- Catches drinks that seep through the hinge slot of a robot's tilting screen, and ends the tilt. Datum: middle of the hinge axis; x forward, z up.
- Slot above: x −26 to 17, y ±67. Drip ribs on its cover let go as far out as x 22 and y ±69.5.
- A 10 mm shaft along y and a cable plug (12 wide, 10 high, toward the rear) are laid in from above.
- Aluminium deck plate: z −24 to −20, with a window from x −31 to 15, y ±73. A plastic floor lies under it to z −27, with a 10.4 mm drain hole on the axis.
- Gears start at y 76.
- The hinge's bracket has a bar on the deck plate from x 32 forward, and a bush that reaches in to y −75.2. From x 26 forward the deck's underside lies overhead at z 8.5.
- The screen's two hinge barrels (radius 22 to 25, y ±2 to ±66) must stop with their front edge 20 degrees below forward. A hand may force 13 N m.
- 1,000 a year.

The tray needs a low point for draining and a firm seat for the stop, so its floor has two levels. The rear part drops through the plate's window onto the plastic floor, where it is glued. The front shelf lies on the aluminium plate.

Ten ribs, 1.5 mm thick at the foot, stand on that shelf and meet the barrels' edges. A forced 13 N m at a radius of 23.5 mm is about 550 N. Over ten contacts of 3 × 1.3 mm that makes 14 MPa, which PC-ABS bears, and the load goes down into metal.

The spout has a 6 mm bore and ends 1.5 mm below the floor, so drops fall clear. If it clogs, about 45 ml collects before the liquid reaches the cable's slot.

Injection moulding forms it all in one piece with 2 mm walls. The slots for shaft and cable are open at the top. That lets both be laid in, and the mould needs no slides. The slots' sides lean by over 3 degrees where the mould shuts on itself.

CAD program (build123d, mm):

```python
"""Drip tray. It stands on the deck's floor in a window of the plate, and leads what passes the hinge's slot out under the deck.
Heights count from the ground and x from the robot's middle: the middle of the hinge axis lies at x 134, y 0, z 981."""

import math
from build123d import *

WALL = 3  # thickness of the plastic floor under the deck plate
DRAFT = 1
DECK_Z = 954
DECK_PLATE_Z = DECK_Z + WALL
DECK_SHEET = 4
DECK_PLATE_TOP = DECK_PLATE_Z + DECK_SHEET
SIDES = (1, -1)  # left, right
HINGE_X, HINGE_Z, TILT_RANGE = 134, 981, 70
SHAFT_D = 10
NECK_RADIUS, NECK_WALL, NECK_ARC = 25, 3, (50, 220)  # degrees from forward: the barrels close the cover's slot at every tilt
DRIP_X, DRIP_Y, DRIP_TOP, DRIP_WALL = (103, 164), 73, 988, 2  # the tray under the slot
DRIP_SHELF_X, STOP_RIB_Y, STOP_RIB = 149, (8, 21, 34, 47, 60), 1.5  # its front lies on the deck plate, with the ribs that end the tilt
SPOUT_D, SPOUT_BORE, SPOUT_Z = 10, 6, DECK_Z - 1.5
ADD = Mode.ADD
CUT = Mode.SUBTRACT
BELOW = (Align.CENTER, Align.CENTER, Align.MIN)


def polar(radius, degrees, middle=(0, 0)):
    return (middle[0] + radius * math.cos(math.radians(degrees)), middle[1] + radius * math.sin(math.radians(degrees)))


def outline(points, plane=Plane.XY):
    """A polygon; a third number rounds that corner."""
    area = sum(a[0] * b[1] - a[1] * b[0] for a, b in zip(points, points[1:] + points[:1]))
    with BuildSketch() as sketch:
        Polygon(*[p[:2] for p in (points if area > 0 else points[::-1])], align=None)
        for x, y, radius in (p for p in points if len(p) == 3):
            fillet(sketch.vertices().sort_by_distance((x, y, 0))[0], radius)
    return plane * sketch.sketch


def mirrored(half):
    """The whole of an outline that is given for x > 0."""
    return half + [(-p[0], *p[1:]) for p in half[::-1]]


def oblong(x0, x1, y0, y1, radius=0, plane=Plane.XY):
    return outline([(*p, radius) if radius else p for p in ((x0, y0), (x1, y0), (x1, y1), (x0, y1))], plane)


def level(z):
    return Plane.XY.offset(z)


def pegs(places, z0, z1, d0, d1=None, mode=ADD, plane=Plane.XY):
    """Round bosses or holes from z0 (diameter d0) to z1 (diameter d1)."""
    (low, d_low), (high, d_high) = sorted([(z0, d0), (z1, d1 or d0)])
    with Locations(*[plane * Pos(x, y, low) for x, y in places]):
        if d_low == d_high:
            Cylinder(d0 / 2, high - low, align=BELOW, mode=mode)
        else:
            Cone(d_low / 2, d_high / 2, high - low, align=BELOW, mode=mode)


def holes(places, z0, z1, d0, d1=None, plane=Plane.XY):
    pegs(places, z0, z1, d0, d1, CUT, plane)


def edges_at(part, z):
    return part.edges().filter_by(lambda edge: all(abs((edge @ t).Z - z) < 0.001 for t in (0, 0.4, 1)))


def drip_basin(front, floor, inset):
    with BuildPart() as basin:
        extrude(oblong(DRIP_X[0] + inset, front - inset, inset - DRIP_Y, DRIP_Y - inset, 5 - inset, level(DRIP_TOP)), floor + inset - DRIP_TOP, taper=DRAFT)
        fillet(edges_at(basin, floor + inset), 1.5 * DRIP_WALL - inset)
    return basin.part


def drip_body(inset=0):
    with BuildPart() as body:
        add([drip_basin(DRIP_X[1], DECK_PLATE_TOP, inset), drip_basin(DRIP_SHELF_X, DECK_PLATE_Z, inset)])
    return body.part


def stop_ribs():
    """The barrels' front edges land on them at the end of the tilt, so a hand that forces the screen bears on the deck plate and not on the cover."""
    landing, hinge, foot = NECK_ARC[0] - TILT_RANGE, (HINGE_X, HINGE_Z), DECK_PLATE_TOP + DRIP_WALL / 2
    (x0, z0), (x1, _) = polar(NECK_RADIUS - NECK_WALL - 2, landing, hinge), polar(NECK_RADIUS + 5.5, landing, hinge)
    with BuildPart() as ribs:
        with BuildSketch(level(foot)):
            with Locations(*[((x0 + x1) / 2, side * y) for side in SIDES for y in STOP_RIB_Y]):
                Rectangle(x1 - x0, STOP_RIB)
        extrude(amount=z0 - foot - 0.5, taper=0.6)
        extrude(outline([hinge, polar(2 * NECK_RADIUS, landing, hinge), polar(2 * NECK_RADIUS, 0, hinge)], Plane.XZ), DRIP_Y, both=True, mode=CUT)
    return ribs.part


def drip_shaft_slots():
    slot = mirrored([(SHAFT_D / 2 + 1.5, DRIP_TOP + 1), (SHAFT_D / 2 + 0.6, HINGE_Z - SHAFT_D / 2 - 0.6, SHAFT_D / 2)])
    with BuildPart() as slots:
        extrude(Pos(HINGE_X, 0, 0) * outline(slot, Plane.XZ), DRIP_Y + 3, both=True)
    return slots.part


def drip_lead_slot():
    """The screen's plug passes it."""
    with BuildPart() as slot:
        extrude(outline(mirrored([(9, DRIP_TOP + 1), (7.5, DECK_PLATE_Z + 9, 3)]), Plane.YZ.offset(DRIP_X[0])), 2 * DRIP_WALL, both=True)
    return slot.part


with BuildPart() as tray:
    add(drip_body())
    add(drip_body(DRIP_WALL), mode=CUT)
    add(stop_ribs())
    pegs([(HINGE_X, 0)], SPOUT_Z, DECK_PLATE_Z, SPOUT_D - 0.2, SPOUT_D)
    holes([(HINGE_X, 0)], SPOUT_Z, DECK_PLATE_Z + DRIP_WALL, SPOUT_BORE, SPOUT_BORE + 0.3)
    add([drip_shaft_slots(), drip_lead_slot()], mode=CUT)

result = tray.part
```
